In the wheel gearbox of a small floor robot, this intermediate gear takes the drive from an acetal pinion of module 0.7, 13 teeth and profile shift +0.4, with its axis 21 mm away. It passes it to an acetal gear of module 0.8, 48 teeth, shift −0.4 and 6 mm face, 24 mm away. It turns on a fixed 2 mm steel pin between two walls 12 mm apart; the driven gear occupies the range from 0.5 to 6.5 mm above the lower wall, and the driving pinion that from 6.5 to 11.8 mm. The wheel's torque peaks at 0.9 N m and is 0.36 N m in steady driving, at 82 rpm. There is grease but no further care for life. We need 200,000 a year, and it should run quietly.

The centre distances fix the teeth: 2 × 21 / 0.7 − 13 = 47 on the wheel, and 2 × 24 / 0.8 − 48 = 12 on the pinion. The shifts are the opposites of the mating gears', −0.4 and +0.4, and the +0.4 keeps twelve teeth from being undercut.

Both neighbours are acetal, so I mould this one in PA6; unlike plastics wear less and run quieter. PA6 grows by about 0.7% as it takes up water from room air, which would use up 0.08 of the 0.12 mm of backlash at the large wheel. The sizes drawn must therefore hold for the gear conditioned at 50% humidity, not fresh from the mould. At peak the pinion's teeth carry 0.9 / 0.0192 = 47 N. Over 6 mm of face and module 0.8, with a form factor of about 0.35, that is 28 MPa at the root, and 11 MPa in steady driving. Sharp corners at the roots would raise these stresses, so the pinion's roots have a radius of 0.2 mm and the wheel's 0.15 mm; these fit within the tip clearances of 0.2 and 0.175 mm. Plain arcs for the pinion's flanks would stray up to 0.03 mm to either side of the involute, which makes for noise, so the flanks follow the true involute down to the base circle.

The large wheel passes the same torque at a larger radius, so its teeth carry only 14 N and need just 4.5 mm of face. A recess 2.4 mm deep leaves a 2.1 mm web under a rim of the same thickness, so the wheel shrinks evenly. The pinion is 3.1 mm thick between bore and tooth roots and shrinks more, which its cavity must allow for. A 5 mm collar takes the thrust at the wheel's end. The gear is 11.6 mm long, with 0.2 mm of play at each end, and its bore is 2.1 mm.

CAD program (FreeCAD, mm):

```python
"""Second gear. It turns about z; the lower wall lies at z = 2, the upper one at z = 14."""

import math
import FreeCAD as App
import Part
from FreeCAD import Vector

SECOND_WHEEL = (0.7, 47, -0.4)
SECOND_PINION = (0.8, 12, 0.4)
BACKLASH = 0.12
WHEEL_ROOT_R = 0.15  # both stay below the tips of the mating teeth
PINION_ROOT_R = 0.2
CASE_FLOOR = 2
CASE_DEPTH = 14
HIGH_TIER = (9, 13.5)
END_PLAY = 0.2
GEAR_PIN_D = 2


def disc(d, start, end):
    return Part.makeCylinder(d / 2, end - start, Vector(0, 0, start))


def rounding(before, corner, after, r):
    """Start, middle and end of the arc that rounds a corner between two straight lines."""
    u, v = (before - corner).normalize(), (after - corner).normalize()
    angle = u.getAngle(v) / 2
    length = r / math.tan(angle)
    middle = corner + (u + v).normalize() * (r / math.sin(angle) - r)
    return corner + u * length, middle, corner + v * length


def teeth(gear, root_r, turn=0):
    """Involute teeth of 20 degrees, straight below the base circle and rounded at the root with root_r; the first one points along x, turned by so many pitches."""
    m, z, shift = gear
    angle = math.radians(20)
    base, root, tip = m * z / 2 * math.cos(angle), m * (z / 2 - 1.25 + shift), m * (z / 2 + 1 + shift)
    involute = lambda a: math.tan(a) - a
    half = lambda r: (math.pi / 2 + 2 * shift * math.tan(angle) - BACKLASH / 2 / m) / z + involute(angle) - involute(math.acos(min(base / r, 1)))
    at = lambda r, a: Vector(r * math.cos(a), r * math.sin(a), 0)
    line = lambda p, q: Part.LineSegment(p, q).toShape()
    flank = [root] + [base + (tip - base) * (k / 8) ** 2 for k in range(9)]  # closest at the base circle, where the involute bends most

    def spline(points):
        curve = Part.BSplineCurve()
        curve.interpolate(points)
        return curve.toShape()

    pitch = 2 * math.pi / z
    edges = []
    for k in range(z):
        a = pitch * (k + turn)
        rise, fall = [[at(r, a + s * half(r)) for r in flank] for s in (-1, 1)]
        previous = at(root, a - pitch + half(root))
        following = at(root, a + pitch - half(root))
        rise_foot = rounding(previous, rise[0], rise[1], root_r)
        fall_foot = rounding(fall[1], fall[0], following, root_r)
        edges += [Part.Arc(*rise_foot).toShape(), line(rise_foot[2], rise[1]), spline(rise[1:]),
                  line(rise[-1], fall[-1]),
                  spline(fall[:0:-1]), line(fall[1], fall_foot[0]), Part.Arc(*fall_foot).toShape(),
                  line(fall_foot[2], following + fall[0] - fall_foot[2])]
    return Part.Face(Part.Wire(edges))


def plate(outline, start, end):
    return outline.translated(Vector(0, 0, start)).extrude(Vector(0, 0, end - start))


def ring(inner, outer, start, end):
    return disc(outer, start, end).cut(disc(inner, start, end))


GEAR_FOOT, GEAR_HEAD = CASE_FLOOR + END_PLAY, CASE_DEPTH - END_PLAY

gear = plate(teeth(SECOND_WHEEL, WHEEL_ROOT_R), *HIGH_TIER)
gear = gear.cut(ring(7, 26.5, HIGH_TIER[1] - 2.4, HIGH_TIER[1]))
gear = gear.fuse(plate(teeth(SECOND_PINION, PINION_ROOT_R), GEAR_FOOT, HIGH_TIER[0]))
gear = gear.fuse(disc(5, HIGH_TIER[1], GEAR_HEAD)).removeSplitter()
gear = gear.cut(disc(GEAR_PIN_D + 0.1, 0, CASE_DEPTH))

result = gear
Part.show(result)
```
